This yoke joins a tractor's PTO stub to the first cross joint of a drive shaft. Measure from the joint's centre.

- Stub: six splines 8.7 mm wide, 34.9 mm outside; groove 29.4 mm at its root, 38.1 mm from the end, which must stay beyond 50 mm.
- Cross: journals end at 48.65 mm, shoulders at 18 mm. It must go into the finished fork.
- Two bearing cups, 35.05 mm, outer ends at 53.25 mm, behind 35 x 1.5 circlips.
- Two locking pins cross the groove 22 mm either side of the axis: 13.75 mm thick, 8 mm stem. The shoulder stops 3.5 mm past the mid-plane. A 13 mm spring needs 12.5 mm under the M8 nut, which stops 25 mm from that plane.

Torque is 970 Nm, pull 4 kN a pin. Turning radius 82 mm; soil and wet. 20,000 a year; we can't cut hardened steel.

The yoke has to be tough and still machinable, so it is drop-forged in 42CrMo4 and tempered to 30 HRC before cutting. The dies part through both ears, with 5° of draft.

The ears are 54 mm wide round 35 mm bores, which makes the cups 0.05 mm tight. Their inner faces start 33.5 mm from the axis: the cross enters with one journal pushed through its ear, and needs about (48.65 + 18) / 2 = 33 mm.

The hub's face is at 113 mm and the pins at 96 mm, so the stub ends at 58 mm. The splines are broached right through, with slots of 8.75 mm and a 3 mm lead-in.

Forged bosses leave 5.5 mm of steel outside the pin bores. Each bore is 14 mm up to the shoulder's seat, 8.3 mm for the stem, then 14 mm again for the spring. A shallow 16 mm recess stops the nut by its corners. The ears reach furthest, to about 65 mm.

The model, in CadQuery:

```python
"""Tractor yoke."""

from math import radians, sqrt, tan
import cadquery as cq

DRAFT, LEAST_DRAFT, EDGE_R, BLEND_R = 5, 3, 3.5, 3
FACE_STOCK = 3.8
EAR_R, EAR_FACE, EAR_EDGE_R, EAR_ROOT, EAR_CHAMFER = 27, 59, 9, 46, 0.8
ARM_IN, ARM_OUT, THROAT_R, EAR_FLARE, EAR_FLARE_AT = 33.5, 57, 12, 9, 15
CUP_D = 35
CUP_SPAN = 106.5
CLIP_T, CLIP_GROOVE_D, CLIP_GROOVE_W = 1.5, 37, 1.6  # DIN 472, for a bore of 35
CUP_END = CUP_SPAN / 2
CLIP_GROOVE_AT = CUP_END + CLIP_T - CLIP_GROOVE_W  # the circlip bears on the groove's outer wall
SPLINES, SPLINE_D, SPLINE_BORE, SPLINE_W, SPLINE_LEAD = 6, 35, 29.7, 8.75, 3
HUB_R, BOSS_H, PIN_FROM_FACE, PIN_OFFSET = 29, 34.5, 17, 22
PIN_BORE, STEM_BORE, PIN_SEAT, NUT_RECESS_D = 14, 8.3, 3.5, 16
SPRING_PRESSED = 12.5
DRILL_CONE = tan(radians(31))
TRACTOR_PIN = dict(end=33, nut=43, travel=18, free=37)  # from the mid-plane, at rest: the pin's thick end and the nut's underside; then how far the pin is pressed, and its spring's free length
TRACTOR_FACE, TRACTOR_BOSS, TRACTOR_SHIFT = 113, 27, 25
TRACTOR_THROAT = 62
TRACTOR_FLANK = [(38, EAR_R, 90), (80, 38.5, 6), (83.5, 0)]
TRACTOR_CROWN = [(32, ARM_OUT, 60), (93, 41)]
FLANGE_R = 48
FAR = 200


def outline(plane, *corners):
    """A closed wire on a plane from corners (u, v), or (u, v, radius) where they are rounded."""
    face = cq.Face.makeFromWires(cq.Wire.makePolygon([cq.Vector(*c[:2]) for c in corners], close=True))
    for u, v, radius in (c for c in corners if len(c) == 3):
        corner = min(face.Vertices(), key=lambda p: (p.Center() - cq.Vector(u, v)).Length)
        face = face.fillet2D(radius, [corner])
    sketch = cq.Workplane(plane)
    return sketch.newObject([face.outerWire().moved(sketch.plane.location)]).toPending()


def turned(*corners, start=(0, 0, 0), end=(1, 0, 0)):
    """A body of revolution: corners (x, y), turned about the line from start to end, which is X by default."""
    return outline("XY", *corners).revolve(360, start, end)


def beyond(x):
    """All that lies beyond a forged face, which stands at x on the parting and leans back with the draft."""
    back, far = x - FAR * tan(radians(DRAFT)), x + FAR
    return outline("XZ", (x, 0), (back, FAR), (far, FAR), (far, -FAR), (back, -FAR)).extrude(FAR, both=True)


def beyond_side(y):
    """The same for a face that stands at y."""
    return beyond(y).rotate((0, 0, 0), (0, 0, 1), 90)


def rims(part):
    """The edges round the flank of a quarter forging, without those on its two mirror planes."""
    flank = []
    for f in part.faces().vals():
        normal = f.normalAt()
        if abs(normal.y) < 1e-6 and f.Center().z > 1 and (normal.x > 0 or normal.z > 0.2):
            flank.append(f)
    return [e for f in flank for e in f.Edges()
            if sum(any(e.isSame(other) for other in g.Edges()) for g in flank) == 1
            and min(e.Center().y, e.Center().z) > 0.1]


def seams(part, *bodies):
    """The edges that part has where the bodies it was made from meet, without those on a mirror plane."""
    old = cq.Compound.makeCompound([e for body in bodies for e in body.edges().vals()])
    found = []
    for e in part.edges().vals():
        middle = e.positionAt(0.5)
        if min(abs(middle.y), abs(middle.z)) > 0.1 and old.distance(cq.Vertex.makeVertex(*middle.toTuple())) > 0.01:
            found.append(e)
    return found


def fork(flank, crown, throat, crown_shift, collar):
    """Two forged arms with their ears. flank: (x, z); crown: the outer face, (x, y), turned about a line crown_shift past the axis."""
    arms = outline("XZ", (0, 0), (0, EAR_R), *flank).extrude(-EAR_FACE)
    arms = arms.union(
        cq.Workplane("XZ")
        .lineTo(-EAR_R, 0)
        .threePointArc((-EAR_R / sqrt(2), EAR_R / sqrt(2)), (0, EAR_R))
        .close()
        .extrude(-EAR_FACE)
    )
    ends = (-EAR_FACE, -crown_shift), (-EAR_FACE, ARM_OUT), *crown, (crown[-1][0], -crown_shift)
    sunk = (ARM_OUT + crown_shift) * tan(radians(LEAST_DRAFT))  # a faint ridge keeps the draft down to the parting line
    arms = arms.intersect(turned(*ends, start=(0, -crown_shift, 0), end=(1, -crown_shift, 0)).translate((0, 0, -sunk)))
    arms = arms.newObject(rims(arms)).fillet(EDGE_R)

    collar = collar.intersect(cq.Workplane("XY").box(FAR, FAR, FAR, centered=False))
    joined = arms.union(collar)
    arms = joined.newObject(seams(joined, arms, collar)).fillet(BLEND_R)

    half = [(-EAR_FACE, ARM_IN + EAR_FLARE), (EAR_FLARE_AT, ARM_IN, 100), (throat, ARM_IN, THROAT_R)]
    gap = outline("XY", *[(x, -y, *r) for x, y, *r in half], *reversed(half)).extrude(EAR_FACE, taper=-DRAFT)
    opened = arms.cut(gap)
    arms = opened.newObject(seams(opened, arms, gap)).fillet(EDGE_R)

    top = EAR_FACE + FACE_STOCK
    ear = turned((0, EAR_ROOT), (EAR_R - 0.4, EAR_ROOT), (EAR_R - 0.8, top + 1, EAR_EDGE_R), (0, top + 1), end=(0, 1, 0))
    ear = ear.cut(beyond_side(top))
    arms = arms.union(arms.mirror("XY"), clean=False).union(ear, clean=False)
    return arms.union(arms.mirror("XZ"), clean=False)


def ear_cuts():
    """What is machined from both ears: face, chamfer, cup bore and circlip groove."""
    r, groove_r, groove_top = CUP_D / 2, CLIP_GROOVE_D / 2, CLIP_GROOVE_AT + CLIP_GROOVE_W
    half = [(r, CLIP_GROOVE_AT), (groove_r, CLIP_GROOVE_AT), (groove_r, groove_top), (r, groove_top), (r, EAR_FACE - EAR_CHAMFER),
            (r + EAR_CHAMFER, EAR_FACE), (ARM_IN, EAR_FACE), (ARM_IN, 2 * EAR_FACE), (0, 2 * EAR_FACE)]
    return turned(*[(u, -v) for u, v in reversed(half)], *half, end=(0, 1, 0))


def spline_cut(face):
    """The splined bore, from the face through to the ears."""
    length = face + EAR_FACE
    start = cq.Workplane("YZ", origin=(face, 0, 0))
    return (
        start.polarArray(SPLINE_D / 2, 90, 360, SPLINES)
        .rect(SPLINE_D / 2, SPLINE_W)
        .extrude(-length)
        .intersect(cq.Workplane("YZ", origin=(face, 0, 0)).circle(SPLINE_D / 2).extrude(-length))
        .union(cq.Workplane("YZ", origin=(face, 0, 0)).circle(SPLINE_BORE / 2).extrude(-length))
    )


def pin_bosses(flank, half):
    """The forged block that takes both locking pins. flank: (x, z); half: its half length along the pins."""
    block = outline("XZ", *flank).extrude(-half).cut(beyond_side(half))
    block = block.newObject(rims(block)).fillet(EDGE_R)
    block = block.union(block.mirror("XY"))
    return block.union(block.mirror("XZ"))


def boss_end(face):
    """The corners of that block's round end, toward the hub's face."""
    end = face - PIN_FROM_FACE + BOSS_H - PIN_OFFSET
    return (end - 1, BOSS_H, 11), (end + 2, 0)


def pin_steps(pin):
    """The floors of the nut's recess, where the pressed pin stops, and of the spring's pocket."""
    stop = pin["nut"] - pin["travel"]
    return stop, stop - SPRING_PRESSED


def stub_cuts(face, pin):
    """What is machined from a splined end: face, lead-in, splines and the two stepped pin bores."""
    stop, floor = pin_steps(pin)
    r, stem_r, lead_r = PIN_BORE / 2, STEM_BORE / 2, SPLINE_BORE / 2 + SPLINE_LEAD
    cuts = turned((face - SPLINE_LEAD, 0), (face - SPLINE_LEAD, SPLINE_BORE / 2), (face, lead_r), (face, FLANGE_R), (FAR, FLANGE_R), (FAR, 0))
    cuts = cuts.union(spline_cut(face))
    bore = turned((0, -EAR_FACE), (r, -EAR_FACE), (r, PIN_SEAT), (stem_r, PIN_SEAT + (r - stem_r) * DRILL_CONE), (stem_r, floor), (r, floor),
                  (r, stop), (NUT_RECESS_D / 2, stop), (NUT_RECESS_D / 2, EAR_FACE), (0, EAR_FACE), end=(0, 1, 0))
    for z in (PIN_OFFSET, -PIN_OFFSET):
        cuts = cuts.union(bore.translate((face - PIN_FROM_FACE, 0, z)))
    return cuts


def tractor_yoke_forging():
    start, end = TRACTOR_THROAT + 8, TRACTOR_FACE + FACE_STOCK
    hub = (
        turned((start, 0), (start, HUB_R), (end, HUB_R, EDGE_R), (end + 1, 0))
        .cut(beyond(end))
        .union(pin_bosses([(start + 1, 0), (start + 1, BOSS_H), *boss_end(TRACTOR_FACE)], TRACTOR_BOSS))
    )
    return fork(TRACTOR_FLANK, TRACTOR_CROWN, TRACTOR_THROAT, TRACTOR_SHIFT, hub)


result = (
    tractor_yoke_forging()
    .clean()
    .cut(ear_cuts())
    .cut(stub_cuts(TRACTOR_FACE, TRACTOR_PIN))
)
```
